Power for a mower's rotor crosses the machine on a shaft at 2,800 rpm, 93 N m at most, in through a belt pulley at its right end and out through another at its left. Two 30 × 62 × 16 mm ball bearings have their outer faces 787 mm apart, and each pulley's 49 mm long hub, bored 30 mm for an 8 × 7 × 40 mm key, starts right at such a face and is held by a washer and an M12 screw in the shaft's end. The belts run 26.5 mm outside the bearings' faces and pull with up to 2.6 kN; between the bearings the shaft has a 59 mm bore round it. Yearly need: 200.

The shaft is turned from 38.1 mm bright C45 bar. The middle keeps the bar's own surface, so only the ends are machined, and both ends are alike.

Each end is 30.01 mm over 64 mm, a light press for the bearing's inner ring, which turns under a steady belt load. The step to 38.1 mm stops the bearing. The shaft is 883 mm long and ends 1 mm inside each hub, so the washer clamps hub and inner ring against the step instead of bottoming on the shaft. Keyseats are 4 mm deep, and a 30 mm deep M12 thread takes the screw.

The belt acts 34.5 mm from the bearing's middle: 2.6 kN gives 90 N m, or 34 MPa in 30 mm, and 93 N m of torque adds 18 MPa of shear. On its 771 mm span the bare shaft would whirl near 7,800 rpm. The pulleys lower that, but 2,800 rpm stays far below.

The model, in FreeCAD:

```python
"""Cross shaft. z = 0 is its right end.."""

import FreeCAD as App
import Part
from FreeCAD import Vector

LEAD_IN = 0.8
BEARING_GRIP = 0.01
TAP_DEPTH = 30
SHAFT_D, KEY, KEY_L = 30, (8, 7, 4), 40  # DIN 6885 A 8 x 7, 4 deep in the shaft
PULLEY_W = 45
PULLEY_NOSE = 4
RIGHT_PULLEY_X = -201
LEFT_PULLEY_X = 586
PULLEY_L = PULLEY_NOSE + PULLEY_W
CROSS_BEARING = (30, 62, 16)
CROSS_D = 38.1
X = Vector(1, 0, 0)
Z = Vector(0, 0, 1)


def turned(profile):
    """A piece revolved about z from its half section (r, z)."""
    points = [Vector(r, 0, z) for r, z in profile]
    face = Part.Face(Part.makePolygon(points + points[:1]))
    return face.revolve(Vector(0, 0, 0), Z, 360)


def keyseat(d, z, length=KEY_L, width=KEY[0], depth=KEY[2]):
    """The seat for a key in a shaft on z, toward +x."""
    x, r = d / 2 - depth, width / 2
    low, high = z - length / 2 + r, z + length / 2 - r
    a, b = Vector(x, -r, low), Vector(x, -r, high)
    c, e = Vector(x, r, high), Vector(x, r, low)
    pocket = Part.Wire([
        Part.LineSegment(a, b).toShape(),
        Part.Arc(b, Vector(x, 0, high + r), c).toShape(),
        Part.LineSegment(c, e).toShape(),
        Part.Arc(e, Vector(x, 0, low - r), a).toShape(),
    ])
    return Part.Face(pocket).extrude(X * (depth + 1))


CROSS_SHAFT_L = LEFT_PULLEY_X - RIGHT_PULLEY_X + 2 * (PULLEY_L - 1)
PULLEY_KEY_Z = PULLEY_L / 2 - 1  # from a shaft's end to the middle of its key

shoulder, journal = PULLEY_L - 1 + CROSS_BEARING[2], (SHAFT_D + BEARING_GRIP) / 2
end = [(0, TAP_DEPTH), (6, TAP_DEPTH), (6, 0), (journal - LEAD_IN, 0), (journal, LEAD_IN), (journal, shoulder), (CROSS_D / 2, shoulder)]
shaft = turned(end + [(r, CROSS_SHAFT_L - z) for r, z in end[::-1]])
shaft = shaft.cut(keyseat(SHAFT_D, PULLEY_KEY_Z))
shaft = shaft.cut(keyseat(SHAFT_D, CROSS_SHAFT_L - PULLEY_KEY_Z))

result = shaft
Part.show(result)
```
